An adjustable piano bench ships with its legs off. One M10 nut draws each leg into a corner of the base. The datum is the point where the inner faces of the two aprons would meet, level with their tops.

- Apron ends stop 18 mm short of the datum. They are 18 mm thick, outward from the inner faces, and 60 mm deep.
- A steel bracket crosses the corner at 45 degrees. Its outer face meets each apron 25 mm from the datum. The leg mustn't touch it.
- The bracket's 11 mm bolt hole is 34 mm below the apron tops.
- Bolt: M10 x 60 hanger bolt, 24 mm of it outside the wood.
- Apron tops stand 405 mm above the floor, with a 2 mm felt pad underfoot.
- The seat frame reaches 28 mm outside the datum both ways; stay within it.
- A 16 mm rubber buffer sits on top.
- Load 1,500 N. Heated rooms, satin black, one leg for all corners, 80,000 a year.

The nut must pull the leg against the two apron ends and nothing else. I make it 40 mm square at the top: 18 mm back to the apron ends and 22 mm outward, inside the frame's 28.

The inner corner is cut off 14 mm along each side, over the top 60 mm. That leaves a flat 2.1 mm clear of the bracket, so the pull stays on the aprons when the wood dries. The bolt's pilot hole is 7.5 mm across and 38 mm deep, for 36 mm of wood thread, and its end stays about 3.5 mm inside the outer faces.

Beech, grain along the leg, sawn from planed squares, tapered in a jig, drilled and lacquered. Only the two inner faces taper, from 300 mm up down to a 30 mm foot, so the outer faces stand plumb and the joint stays square. At the foot, 1,500 N gives about 2 MPa. The shape is symmetrical about its diagonal, so it fits every corner. Long edges are eased by 2 mm.

The model, in FreeCAD:

```python
"""Leg. Square at the top and tapered on its two inner faces, which look to -x and -y.

The origin is on the axis of the square top, at the underside of the wood; the brief's datum is at (-2, -2, 403).
"""

from math import atan2, cos, sin, tan

import FreeCAD as App
import Part
from FreeCAD import Vector

LEG, FOOT, LEG_H, TAPER_H, TAPER_BLEND, LEG_EASE = 40, 30, 403, 300, 1000, 2
APRON_H = 60
RELIEF, RELIEF_H = 14, 60  # cut-away inner corner of a leg
PAD_T = 2
BASE_Z = PAD_T + LEG_H
APRON_Z = BASE_Z - APRON_H
LOWER_Z = APRON_Z + 26
STUD_L = 60
STUD_OUT = 24
STUD_PILOT = 7.5
RELIEF_AT = (LEG - RELIEF) / 2  # from the leg's axis, along both x and y
STUD_SEAT = Vector(-RELIEF_AT, -RELIEF_AT, LOWER_Z - PAD_T)

TAPER_ANGLE = atan2(LEG - FOOT, TAPER_H)
BLEND_L = TAPER_BLEND * tan(TAPER_ANGLE / 2)  # from the taper's corner to each end of the blend


def tapered(across):
    """The leg's side profile on the plane of across and z, extruded to both sides of it."""
    normal = across.cross(Vector(0, 0, 1))

    def point(u, z):
        return across * u + Vector(0, 0, z) - normal * LEG

    blend_start = point(-LEG / 2, TAPER_H + BLEND_L)
    blend_mid = point(
        -LEG / 2 + TAPER_BLEND * (1 - cos(TAPER_ANGLE / 2)),
        TAPER_H + BLEND_L - TAPER_BLEND * sin(TAPER_ANGLE / 2),
    )
    blend_end = point(
        -LEG / 2 + BLEND_L * sin(TAPER_ANGLE), TAPER_H - BLEND_L * cos(TAPER_ANGLE)
    )
    corners = [
        blend_end,
        point(LEG / 2 - FOOT, 0),
        point(LEG / 2, 0),
        point(LEG / 2, LEG_H),
        point(-LEG / 2, LEG_H),
        blend_start,
    ]
    edges = [Part.LineSegment(a, b).toShape() for a, b in zip(corners, corners[1:])]
    edges.append(Part.Arc(blend_start, blend_mid, blend_end).toShape())
    return Part.Face(Part.Wire(edges)).extrude(normal * (2 * LEG))


leg = tapered(Vector(1, 0, 0)).common(tapered(Vector(0, 1, 0)))
leg = leg.makeFillet(LEG_EASE, [edge for edge in leg.Edges if edge.BoundBox.ZLength > 1])

relief = Part.makeBox(LEG, LEG, 2 * RELIEF_H, Vector(0, -LEG / 2, LEG_H - RELIEF_H))
relief.rotate(Vector(0, 0, 0), Vector(0, 0, 1), 225)
relief.translate(Vector(-RELIEF_AT, -RELIEF_AT, 0))
pilot = Part.makeCylinder(STUD_PILOT / 2, STUD_L - STUD_OUT + 2, STUD_SEAT, Vector(1, 1, 0))

result = leg.cut(relief).cut(pilot)
Part.show(result)
```
